A motor controller sits in a metal tray on each arm of a drone, and I need the cover for it. Take the centre of the tray's rim as datum, x along the arm, z out of the tray (level and aft on the drone), in mm.

The rim is 151 x 56 with 7 mm corners and carries a sponge gasket, 1.6 thick, to be squeezed to 1.2. The tray has M3 threads at x = -67 and 64, y = ±20.3, below the circuit board, and M2.5 threads in ears at x = -20.5 and 22.5, y = ±31.3, level with the rim. The board's top is at z = -3.4. It must be held down at its four M3 holes, and pressed on a thermal pad near x = -13, y = ±8.

Capacitors stand 17 high on the board within x = -60 to -20, y = ±12; everything else is under 6. Rain and propeller wash hit it. Each M3 screw has a nylon sealing washer, 3.1 x 5.8 x 0.5, under its head. Volume is 6,000 a year.

Heat leaves through the metal tray, so the cover can be plastic: PC-ABS, injection moulded. The roof stays low, 6 mm above the rim, and only a bump of 47 x 32 mm rises to 17 mm. Inside, that leaves 18.6 mm over the board for the capacitors and 7.6 mm elsewhere. The roof is 1.8 mm thick, and the sides lean by 8 and 5 degrees to leave the mould.

The cover does three jobs with the same screws. Four hollow corner bosses reach down to the board and clamp it. Two 3.2 mm posts press the board on its thermal pad. The rim squeezes the gasket. The corner screws pass inside that gasket, so their heads sit in 6 mm counterbores on the sealing washers; without these, water would follow the screws to the board.

Corner screws alone would leave 131 mm of rim between them, where a plastic edge bows and leaks. Four ears along the long sides break that up. A 1.2 mm foot under each ear seats on the tray, so the gasket's squeeze is set by the moulding and not by the screwdriver.

The model, in build123d:

```python
"""Controller lid. Its four bosses clamp the board, and two posts press it on its pad; the bump holds the capacitors.

The origin is on the axis of the arm's tube; the centre of the tray's rim is at (333.5, 0, 28)."""

import math
from build123d import *

def tan(degrees):
    return math.tan(math.radians(degrees))


UP = (0, 0, 1)
DOWN = (0, 0, -1)
SIDES = (1, -1)
CLEAR = {2.5: 2.9, 3: 3.4, 4: 4.5, 5: 5.5}
CORNER_R, RIB_R, SHARP = 1, 0.5, 40  # in mouldings, walls that meet at more than SHARP degrees have an inside radius, and so have ribs
BOARD_T = 1.6
BOX_X = (258, 409)
BOX_HALF = 28
BOX_RIM = 28
BOX_WALL = 2
BOX_TOP = 34
GASKET_T = 1.2
CLAMP_SCREWS_X = [(266.5, 283.5), (354.5, 376, 397.5)]
CLAMP_SCREW_Y = 20.3
LID_SCREWS = [(x, y * CLAMP_SCREW_Y) for x in (CLAMP_SCREWS_X[0][0], CLAMP_SCREWS_X[1][-1]) for y in SIDES]
LID_EARS, EAR_D, EAR_T = [(x, y * 31.3) for x in (313, 356) for y in SIDES], 6.4, 3  # with these no span of the gasket is over 47 mm
BUMP = (270, 317, -16, 16)
BUMP_TOP = 45
BOX_CORNER = 7
ESC_Z = 23
LID_POSTS = [(320.5, y * 8) for y in SIDES]


def peg(at, along, d, length, draft=0.0):
    """A cylinder from at, or a cone that narrows by draft degrees a side."""
    plane = Plane(at, z_dir=along)
    if not draft:
        return Solid.make_cylinder(d / 2, length, plane)
    return Solid.make_cone(d / 2, d / 2 - length * tan(draft), length, plane)


def outline(points, radius=0.0):
    clockwise = sum(a[0] * b[1] - a[1] * b[0] for a, b in zip(points, points[1:] + points[:1])) < 0
    with BuildSketch() as sketch:
        Polygon(*(points[::-1] if clockwise else points), align=None)
        if radius:
            fillet(sketch.vertices(), radius)
    return sketch.sketch


def oblong(x0, x1, y0, y1, radius=0.0):
    return outline([(x0, y0), (x1, y0), (x1, y1), (x0, y1)], radius)


def prism(sketch, start, end, draft=0.0, plane=Plane.XY):
    """The sketch, laid on plane at start, extruded to end; it narrows by draft degrees on the way."""
    with BuildPart() as part:
        extrude(sketch, abs(end - start), taper=draft)
        if part.part.center().Z * (end - start) < 0:
            mirror(about=Plane.XY, mode=Mode.REPLACE)
    return Compound([solid.transform_shape(plane.offset(start).reverse_transform) for solid in part.solids()])


def boss(at, along, d, length, draft):
    """A peg with a rounded root, to stand on a flat wall."""
    with BuildPart() as part:
        add([peg(at, along, d, length, draft), peg(at, -Vector(along), d + 3 * RIB_R, RIB_R)])
        fillet(corners_of(part.part), RIB_R)
    return part.part


def corners_of(shape, longer=0, sharp=SHARP, hollow=True):
    """The edges of a shape's sharp inside corners, or of its outside ones."""
    sides = {}
    for face in shape.faces():
        for edge in face.edges():
            sides.setdefault(edge, []).append((face, edge))
    found = ShapeList()
    for (first, edge), (second, _) in (pair for pair in sides.values() if len(pair) == 2):
        a, b = first.normal_at(edge @ 0.5), second.normal_at(edge @ 0.5)
        if edge.length > longer and a.get_angle(b) > sharp and (a.cross(b).dot(edge % 0.5) < 0) == hollow:
            found.append(edge)
    return found


def box_plan(grow=0.0):
    return oblong(BOX_X[0] - grow, BOX_X[1] + grow, -BOX_HALF - grow, BOX_HALF + grow, BOX_CORNER + grow)


def ear_plans():
    return [oblong(x - EAR_D / 2, x + EAR_D / 2, *sorted((math.copysign(BOX_HALF - 4.5, y), y + math.copysign(EAR_D / 2, y))), EAR_D / 2 - 0.2) for x, y in LID_EARS]


def lid_room():
    with BuildPart() as room:
        add(prism(box_plan(-BOX_WALL), BOX_RIM + GASKET_T, BOX_TOP - 1.8, 8))
        fillet(room.edges().group_by(Axis.Z)[-1], CORNER_R)
        add(prism(oblong(BUMP[0] + 1.8, BUMP[1] - 1.8, BUMP[2] + 1.8, BUMP[3] - 1.8, 3), BOX_TOP - 1.8, BUMP_TOP - 1.8, 5))
        fillet(room.edges().group_by(Axis.Z)[-1], CORNER_R)
    return room.part


def lid_counterbores():
    return [peg((x, y, BOX_RIM + 1.5), UP, 6, 6, -1) for x, y in LID_SCREWS]


ceiling = BOX_TOP - 1.8
with BuildPart() as lid:
    add(prism(box_plan(), BOX_RIM + GASKET_T, BOX_TOP, 8))
    add(prism(oblong(*BUMP, 4.5), BOX_TOP, BUMP_TOP, 5))
    chamfer(lid.edges().group_by(Axis.Z)[-1], 1)
    fillet(corners_of(lid.part), CORNER_R)
    add([prism(plan, BOX_RIM + GASKET_T, BOX_RIM + GASKET_T + EAR_T, 2) for plan in ear_plans()])
    add([peg((x, y, BOX_RIM + GASKET_T), DOWN, EAR_D - 0.6, GASKET_T, 2) for x, y in LID_EARS])  # they seat on the housing and set the gasket's squeeze
    add([lid_room()] + [peg((x, y, BOX_RIM), UP, CLEAR[2.5], GASKET_T + EAR_T) for x, y in LID_EARS], mode=Mode.SUBTRACT)
    for x, y in LID_SCREWS:
        add([boss((x, y, ceiling), DOWN, 9, ceiling - BOX_RIM, 1), peg((x, y, BOX_RIM), DOWN, 6.4, BOX_RIM - ESC_Z - BOARD_T, 1)])
    add([boss((x, y, ceiling), DOWN, 3.2, ceiling - ESC_Z - BOARD_T, 1) for x, y in LID_POSTS])
    add(lid_counterbores() + [peg((x, y, ESC_Z), UP, CLEAR[3], 8) for x, y in LID_SCREWS], mode=Mode.SUBTRACT)

result = lid.part
```
